A vented 30 litre hydraulic tank with 3 mm aluminium walls, 340 x 400 mm outside, needs a top that seals it for good and carries three bought units: a return filter, a filler breather and a suction strainer. Each hangs into the tank on a 63 mm stem and has an 8 mm thick flange, 80 mm across and 120 mm long over its two ears, held by two M6 x 16 screws 48 mm either side of its centre along the 400 mm direction. The machine vibrates and is hosed down, returning oil must not be drawn straight back into the strainer, and nobody can reach a nut from inside; 40 tanks a year.

With no access from inside, the screws need threads in the lid itself. That sets the thickness: a 16 mm screw through an 8 mm flange leaves 8 mm of thread, and a 10 mm plate holds all of it. A 3 mm sheet like the walls would give M6 only three turns. The tapped holes run right through into the tank, so the screws are set with thread sealant to keep wash water out.

The plate is 5052 aluminium, which welds to the aluminium walls, and it is laser-cut and then tapped. It measures 352 x 412 mm, so it overhangs the walls by 6 mm all round and gives a ledge for the fillet weld.

Three 64 mm holes pass the stems with 1 mm to spare. Filter and breather sit side by side, 170 mm apart, near one end. The strainer sits 170 mm away from the filter, toward the other end. That alone does not keep returning oil from going straight from one to the other, as only 107 mm of open oil lies between the two stems. So the tank's designer is asked for a baffle midway between them, welded in before the lid goes on: a 3 mm aluminium sheet, 250 mm long and 230 mm high, upright on the base and against the 400 mm wall nearest to both. The oil must then go round its far end, where 84 mm stay open to the opposite wall, and its way from stem to stem grows to about 315 mm. The lid's holes suit the baffle: each of the two stems hangs 52 mm clear of it. The tank still lacks this baffle, and until it is in, returning oil can be drawn straight back into the strainer.

The part in build123d (millimetres):

```python
"""Oil tank lid."""

import functools
from build123d import *

piece = functools.cache
SIDES = (-1, 1)  # either side of a unit's centre, along y
OIL_SIZE = (340, 400, 250)
OIL_LID_T = 10
FILTER_AT, BREATHER_AT, STRAINER_AT = (-80, 120), (90, 120), (-90, -50)
LID_HOLE_D, LID_SCREW = 64, 48


def lid_screws():
    return [(x, y + s * LID_SCREW) for x, y in (FILTER_AT, BREATHER_AT, STRAINER_AT) for s in SIDES]


@piece
def make_oil_tank_lid():
    with BuildPart() as lid:
        with BuildSketch():
            RectangleRounded(OIL_SIZE[0] + 12, OIL_SIZE[1] + 12, 15)
            with Locations(FILTER_AT, BREATHER_AT, STRAINER_AT):
                Circle(LID_HOLE_D / 2, mode=Mode.SUBTRACT)
        extrude(amount=OIL_LID_T)
        with Locations(*lid_screws()):
            Hole(3)
    return lid.part


result = make_oil_tank_lid()
```
